Each of a small robot's two gearmotors is gripped through one of these parts, so 600 are needed a year. It sits between the motor can's flat, 9 mm wide, and the roof of a clamp pocket measuring 9 mm across the motor by 11 mm along it. With the clamp closed the gap is 2.3 mm, give or take 0.3 mm. The motor's lasting torque of 0.118 N m tries to roll the can about the edge of its flat, 4.5 mm from its axis, and the grip must never vanish within that tolerance. The clamp's thin plastic roof shouldn't see much over 70 N. During assembly the clamp is lowered into place with the motor hanging in it, and the motor must stay there.

A soft part can bridge a gap that varies by 0.6 mm in all, so I choose chloroprene of 40 Shore A, 3 mm thick. The squeeze is 0.7 mm nominally and 0.4 to 1.0 mm at the limits. The force is about 50 N, an estimate: 63 mm² x 23% strain x 3.4 MPa effective stiffness. In proportion it runs from about 29 to 71 N. The torque needs 0.118 N m / 4.5 mm = 26 N, so by this estimate a new pad's grip holds at the loose end too, but with only a tenth to spare. Rubber that stays squeezed can lose that much of its force within weeks, and the estimate may be further out than that. So the force at a gap of 2.6 mm must be measured before the pads are ordered, on a pad that has been kept at that gap for a month, and must still be over 26 N.

The pad is 7 x 9 mm with 1 mm corners. That leaves 1 mm all round in the pocket, which rubber needs because it bulges instead of losing volume.

It is die cut from sheet with adhesive film on both faces. A laser won't do: it makes chloroprene give off hydrogen chloride, which is toxic and corrodes the machine. The film keeps the pad in the clamp and the motor on the pad until the clamp is screwed down.

CAD program (build123d, mm):

```python
"""Motor pad. Rubber with adhesive on both faces: it also keeps the motor in the bracket until that is screwed down"""

from build123d import *

GRIP_W = 7
GRIP_L = 9
GRIP_T = 3


def grip_outline():
    with BuildSketch() as outline:
        RectangleRounded(GRIP_W, GRIP_L, 1)
    return outline.sketch


outline = grip_outline()
with BuildPart() as pad:
    extrude(outline, amount=GRIP_T)

result = pad.part
```
